A handwheel sits loose on a gearbox shaft that turns inside it at 111 rpm while a motor runs, and it is pushed in 8 mm to engage; this piece is its bearing and sets both ends of that slide. Measured outward from the face of a collar fixed on the shaft, with the wheel out, the steel journal is 25.95 mm thick up to a fixed washer at 53 mm; the wheel's hub has a 32 mm seat from 24 to 52 mm, and behind it a pocket with a coil spring of 34 mm inside diameter; the rim's middle is at 93 mm. The spring presses the wheel outward with 42 N, a hand pulls at the rim with up to 161 N, grease is the only lubricant, and the yearly need is 20.

The slide fixes the length: 53 mm between collar and washer, less 8 mm of travel, leaves 45 mm. With the wheel out, the bush rests on the washer; pushed in, it meets the collar. It stands 1 mm proud of the hub's front, so bronze rubs on the washer and the hub does not.

I turn it from CuSn12, which runs well on a steel journal with grease alone. The speed is only π × 0.026 × 111 / 60 = 0.15 m/s.

The outside is 32.05 mm, a press fit in the hub. The rear 16 mm stand free inside the spring, with about 1 mm between them. That extra length also steadies the wheel, whose rim lies 40 mm beyond the bush's front end, so that a pull on it tilts the hub. The bore is 26.06 mm, 0.11 mm over the journal before pressing in closes it a little.

The part in FreeCAD (millimetres):

```python
"""Handwheel bush. Greased; its ends stop the wheel on washer and collar.

z = 0 is its rear end, 8 outward of the collar's face with the wheel out. The stations below count from the hub's back, which then lies 2 inward of that face.
"""

import FreeCAD as App
import Part
from FreeCAD import Vector

WHEEL_HUB_L = 54
WHEEL_SEAT_D = 26
WHEEL_PUSH, WHEEL_JOURNAL_END = 8, WHEEL_HUB_L + 1
DOG_AT = -18
DOG_L = 20
DOG_FACE = DOG_AT + DOG_L
WHEEL_BUSH_D, WHEEL_BUSH_BORE, WHEEL_BUSH_AT = 32, WHEEL_SEAT_D + 0.06, DOG_FACE + WHEEL_PUSH
BUSH_GRIP = 0.05  # of a bronze bush in its seat


length = WHEEL_JOURNAL_END - WHEEL_BUSH_AT
bush = Part.makeCylinder((WHEEL_BUSH_D + BUSH_GRIP) / 2, length)
bush = bush.makeChamfer(0.5, [e for e in bush.Edges if isinstance(e.Curve, Part.Circle)])
bush = bush.cut(Part.makeCylinder(WHEEL_BUSH_BORE / 2, length + 2, Vector(0, 0, -1)))

result = bush
Part.show(result)
```
